Small rams and arms on a harvester pivot in forks made of two 5 mm plates, 42 mm apart inside and 52 over the outside. Each plate has a 16.3 mm hole. What sits between them has a bore of about 16 and must turn freely: a ram's eye 20 wide, or a 40 mm wide tube.

We want a pivot piece that an M10 bolt with ordinary washers holds in place. However hard the bolt is tightened, it must not pinch the fork. The washers are 20 mm across.

A ram pushes with up to 1.5 kN in the middle of the fork. The movement is slow and only a few degrees. Mud and wash water get in, and the pivots should still come apart after some seasons. Six to a machine, so 150 a year.

If the bolt clamps a sleeve that is longer than the fork is wide, the plates stay free. So the sleeve is 52.5 long for a 52 fork. The washers bear on its ends and, being wider than the holes, keep it in.

The outside is 15.95, a free fit in the eye and in the 16.3 holes. The bore is 10.5 for the M10 bolt, which leaves a wall of 2.7 mm. With 1.5 kN in the middle of plates 47 apart, the sleeve bends with 17.6 N m. On 324 mm³ that is 54 MPa.

It is turned from 42CrMo4, harder than plain steel against the wear of a pivot that rocks in grit, and zinc plated against rust. Half-millimetre chamfers at both ends help it through two plates and an eye.

The model, in build123d:

```python
"""Tower sleeve."""

from build123d import *

SLEEVES = {"Hinge sleeve": (16, 10, 32), "Lug sleeve": (16, 10, 37), "Tower sleeve": (16, 10, 52), "Ram sleeve": (20, 12, 46)}
SLEEVE_PLAY = 0.5


def pierced(face, holes=(), slots=(), windows=()):
    """A face less holes (x, y, d), slots (x, y, length, d, angle) and windows (sketches)."""
    with BuildSketch() as sketch:
        add(face)
        for x, y, d in holes:
            with Locations((x, y)):
                Circle(d / 2, mode=Mode.SUBTRACT)
        for x, y, length, d, angle in slots:
            with Locations((x, y)):
                SlotCenterToCenter(length, d, rotation=angle, mode=Mode.SUBTRACT)
        for window in windows:
            add(window, mode=Mode.SUBTRACT)
    return sketch.sketch


def outline(corners, holes=(), slots=(), windows=()):
    """A polygon through corners (x, y) or (x, y, radius)."""
    with BuildSketch() as sketch:
        Polygon(*[c[:2] for c in corners], align=None)
        for c in corners:
            if len(c) > 2:
                fillet(sketch.vertices().sort_by_distance((*c[:2], 0))[0], c[2])
    return pierced(sketch.sketch, holes, slots, windows)


def bore(at, way, d, depth, mode=Mode.SUBTRACT):
    """A hole from a point along a direction, in the part that is being built."""
    with Locations(Plane(at, z_dir=way).location):
        Cylinder(d / 2, depth, align=(Align.CENTER, Align.CENTER, Align.MIN), mode=mode)


def spun(steps, hole=0, edge=1, lead=0.5):
    """Revolves steps (diameter, length) from z = 0 up, in the part that is being built; both ends and the mouths of the hole are chamfered."""
    z, points = 0, []
    for d, length in steps:
        points += [(d / 2, z), (d / 2, z + length)]
        z += length
    first, last, r = points[0][0], points[-1][0], hole / 2
    if edge:
        points = [(first - edge, 0), (first, edge), *points[1:-1], (last, z - edge), (last - edge, z)]
    inside = [(r + lead, z), (r, z - lead), (r, lead), (r + lead, 0)] if hole and lead else [(r, z), (r, 0)]
    revolve(Plane.XZ * outline(points + inside), Axis.Z)


def turned(steps, hole=0, edge=1, lead=0.5, tapped=()):
    """A turned piece; tapped: blind holes (z of the mouth, d, depth) on its axis, drilled three pitches deeper at the core size."""
    with BuildPart() as part:
        spun(steps, hole, edge, lead)
        for z, d, depth in tapped:
            way, pitch = (0, 0, -1 if z else 1), {6: 1, 12: 1.75, 16: 2}[d]
            bore((0, 0, z), way, d, depth)
            bore((0, 0, z), way, round(d - pitch + 0.01, 1), depth + 3 * pitch)
    return part.part


name = "Tower sleeve"

d, bolt, fork = SLEEVES[name]

result = turned([(d - 0.05, fork + SLEEVE_PLAY)], bolt + 0.5, edge=0.5, lead=0)
```
